Each stator slot needs one piece that shuts it toward the bore and keeps its two coils apart, since they belong to different phases on a 400 V drive. The piece slides in from the end after winding. The core is 130 mm long. Inside its paper liner the slot runs from radius 38.1, where it is 9.4 mm wide, to 55.3, and it widens outward. Its opening to the bore is 3 mm. Between the two coils a lane of 3 mm stays free, on the slot's middle line. At both ends the coils' end turns stand up to 13 mm out of the core. The winding runs at 145 °C and is varnished afterward. With twelve slots in a motor we use 36,000 a year.

One T-shaped strip does both jobs. Its section is constant, so it can be bought as a pultruded profile and sawn, with no mould. Glass and polyester of class F stands the 145 °C, and is stiff enough to push 150 mm deep without buckling.

The foot is 8.8 mm wide and 1 mm thick. It slides in the 9.4 mm slot and can't fall through the 3 mm opening. The web is 1 mm thick, which leaves 1 mm on each side of it in the lane. The T is 17 mm high, so it fills the slot's depth to within 0.2 mm and no wire can cross over.

At 150 mm it stands 10 mm out at each end, where the end turns of the two phases still lie side by side.

The part in CadQuery (millimetres):

```python
"""Slot wedge. A T section: its foot shuts the slot, and its web is the phase separator between the slot's two coils and their end turns.

x points outward, and x = 0 is at radius 38.1 in the motor; z runs along the slot, and z = 0 is the wedge's end, 10 mm outside the core.
"""

import cadquery as cq

SHEET_T = 0.5
SHEETS = 260
WEDGE_T, WEDGE_W, WEDGE_OVER, SEPARATOR_T, SEPARATOR_H = 1, 8.8, 10, 1, 17
STACK_L = SHEETS * SHEET_T
WEDGE_L = STACK_L + 2 * WEDGE_OVER

foot = (
    cq.Workplane("XY")
    .box(WEDGE_T, WEDGE_W, WEDGE_L, centered=(False, True, False))
    .edges("|Z")
    .fillet(0.3)
)
separator = (
    cq.Workplane("XY")
    .box(SEPARATOR_H, SEPARATOR_T, WEDGE_L, centered=(False, True, False))
    .edges("|Z and >X")
    .fillet(0.3)
)
wedge = foot.union(separator)

result = wedge
```
